Please design the base plate of a small guarded quadcopter; everything else stands on it. Datum is its centre, nose towards -y.

- Motors on top at (±36.35, ±36.35): four M2 on a 9 mm circle, on the x and y directions, or three M1.4 on a 6.6 mm circle. Their feet are 2.8 mm deep, with windings above. Keep 2.5 mm clear under the shaft.
- Six guard posts, 3.5 mm across, M2, at (±20.6, ±15) and (±36.35, 0).
- Control board: M2 at (±18.03, 0) and (0, ±18.03). A USB plug reaches its middle from below.
- Receiver, 17.6 x 8.4 mm, tied down at (0, -26.7). A 6.3 mm capacitor lies along y from 23.5 to 34.5. A 42 mm aerial is taped near x = 33.

Each motor lifts up to 0.8 N, and its air blows down past the plate. Three 0.8 mm leads run inward from each. Dry air, 300 a year.

The plate has to join four distant motors and block little of their air, so it is a narrow cross and not a sheet. Phenolic laminate doesn't conduct or screen the aerial, and a router cuts it without tooling.

The arms are 5 mm wide and 2.5 mm thick. Thrust gives 0.8 N x 36 mm on about 5 mm³, or 6 MPa. With this thickness an M2 x 5 screw enters the motor's feet by 2.5 mm and stops short of the windings.

The hub is a 31 mm diamond that follows the board's holes, with a 20.5 mm window for the USB plug. Rails 2.3 mm wide link the arms and carry the side posts, capacitor and aerial; the front one widens to 7 mm under the receiver. Motor pads are 12.8 mm across. The inner M1.4 hole lies only 1.2 mm from an M2 hole, centre to centre, so the two overlap and are cut as a keyhole. Corners between arms and rails have 1.4 mm radii, which the cutter can follow and which spread the stress.

The part in CadQuery (millimetres):

```python
"""Main plate."""

import math
import cadquery as cq

OUTLINE = 125.7
RING_OD = 53
ROTOR = (OUTLINE - RING_OD) / 2  # each rotor axis from the centre, in x and in y
INNER_POST = (20.6, 15)  # four of the guard's posts; two more stand on the side rails
STACK = 25.5
M2_CLEAR = 2.1
MAIN_T = 2.5
EDGE_BREAK = 0.25
PAD_D, ARM_W, RAIL_W, CROSS_RAIL, BOSS_D, WEB_R = 12.8, 5, 2.3, 29.65, 5.2, 1.4
MOTOR_PCD, SMALL_PCD, M14_CLEAR, RELIEF_D = 9, 6.6, 1.5, 3  # standard motor faces: 4 x M2 and 3 x M1.4
HUB_SIDE, HUB_WINDOW, HUB_WINDOW_R = 31, 20.5, 4  # diamond under the board, open for the USB plug
SHELF_W, SHELF_D = 14, 7  # the front rail widens under the receiver
BOARD_TURN = 45


def pair(p):
    return [(p[0], p[1]), (-p[0], p[1])]


def four(p):
    return pair(p) + pair((p[0], -p[1]))


def turned(p, angle):
    c, s = math.cos(math.radians(angle)), math.sin(math.radians(angle))
    return (p[0] * c - p[1] * s, p[0] * s + p[1] * c)


def corners_of(plate):
    """The upright edges at which a plate's outline kinks."""
    ends = [(e.positionAt(t), e.tangentAt(t)) for e in plate.faces("<Z").val().Edges() for t in (0, 1)]
    found = []
    for edge in plate.edges("|Z").vals():
        c = edge.Center()
        ways = [way for at, way in ends if math.dist((at.x, at.y), (c.x, c.y)) < 1e-5]
        if len(ways) == 2 and ways[0].cross(ways[1]).Length > 0.02:
            found.append(edge)
    return found


def rotor_distance(edge):
    c = edge.Center()
    return min(math.dist(p, (c.x, c.y)) for p in ROTORS)


ROTORS = [(ROTOR, -ROTOR), (-ROTOR, -ROTOR), (-ROTOR, ROTOR), (ROTOR, ROTOR)]
LOBES = four(INNER_POST)
SIDE_POSTS = pair((ROTOR, 0))
STACK_HOLES = four((STACK / 2, STACK / 2))
BOARD_SCREWS = [turned(p, BOARD_TURN) for p in STACK_HOLES]
MOTOR_HOLES = [turned((MOTOR_PCD / 2, 0), 90 * k) for k in range(4)]

hub = cq.Sketch().rect(HUB_SIDE, HUB_SIDE, angle=BOARD_TURN).vertices().fillet((HUB_SIDE - STACK) / 2).reset()
window = cq.Sketch().rect(HUB_WINDOW, HUB_WINDOW, angle=BOARD_TURN).vertices().fillet(HUB_WINDOW_R).reset()
arm = cq.Workplane("XY").rect(2 * math.hypot(ROTOR, ROTOR), ARM_W).extrude(MAIN_T)

plate = cq.Workplane("XY").placeSketch(hub).extrude(MAIN_T)
for angle in (45, -45):
    plate = plate.union(arm.rotate((0, 0, 0), (0, 0, 1), angle))
plate = (
    plate.pushPoints(SIDE_POSTS)
    .rect(RAIL_W, 2 * ROTOR)
    .extrude(MAIN_T)
    .pushPoints([(0, CROSS_RAIL), (0, -CROSS_RAIL)])
    .rect(2 * CROSS_RAIL, RAIL_W)
    .extrude(MAIN_T)
    .pushPoints([(0, -CROSS_RAIL - RAIL_W / 2 + SHELF_D / 2)])
    .rect(SHELF_W, SHELF_D)
    .extrude(MAIN_T)
    .pushPoints(LOBES + SIDE_POSTS)
    .circle(BOSS_D / 2)
    .extrude(MAIN_T)
    .cut(cq.Workplane("XY").placeSketch(window).extrude(MAIN_T))
)

plate = plate.newObject([e for e in corners_of(plate) if rotor_distance(e) > MOTOR_PCD / 2]).fillet(WEB_R)
plate = plate.pushPoints(ROTORS).circle(PAD_D / 2).extrude(MAIN_T)
plate = plate.newObject(corners_of(plate)).fillet(WEB_R)

# the chamfer mill breaks the upper edges of the outline and the windows
plate = plate.faces(">Z").edges().chamfer(EDGE_BREAK)

small_holes = [
    (x + dx, y + dy)
    for x, y in ROTORS
    for dx, dy in (turned((SMALL_PCD / 2, 0), a + 180 * (x > 0)) for a in (120, 240))
]
keyholes = [(x - math.copysign((SMALL_PCD + MOTOR_PCD) / 4, x), y) for x, y in ROTORS]

result = (
    plate.copyWorkplane(cq.Workplane("XY", origin=(0, 0, MAIN_T)))
    .pushPoints(LOBES + SIDE_POSTS + BOARD_SCREWS)
    .hole(M2_CLEAR)
    .pushPoints(ROTORS)
    .hole(RELIEF_D)
    .pushPoints([(x + dx, y + dy) for x, y in ROTORS for dx, dy in MOTOR_HOLES])
    .hole(M2_CLEAR)
    .pushPoints(small_holes)
    .hole(M14_CLEAR)
    .pushPoints(keyholes)  # the inner M1.4 hole runs into its M2 neighbour as a keyhole
    .slot2D((MOTOR_PCD - SMALL_PCD) / 2 + M14_CLEAR, M14_CLEAR)
    .cutBlind(-MAIN_T)
)
```
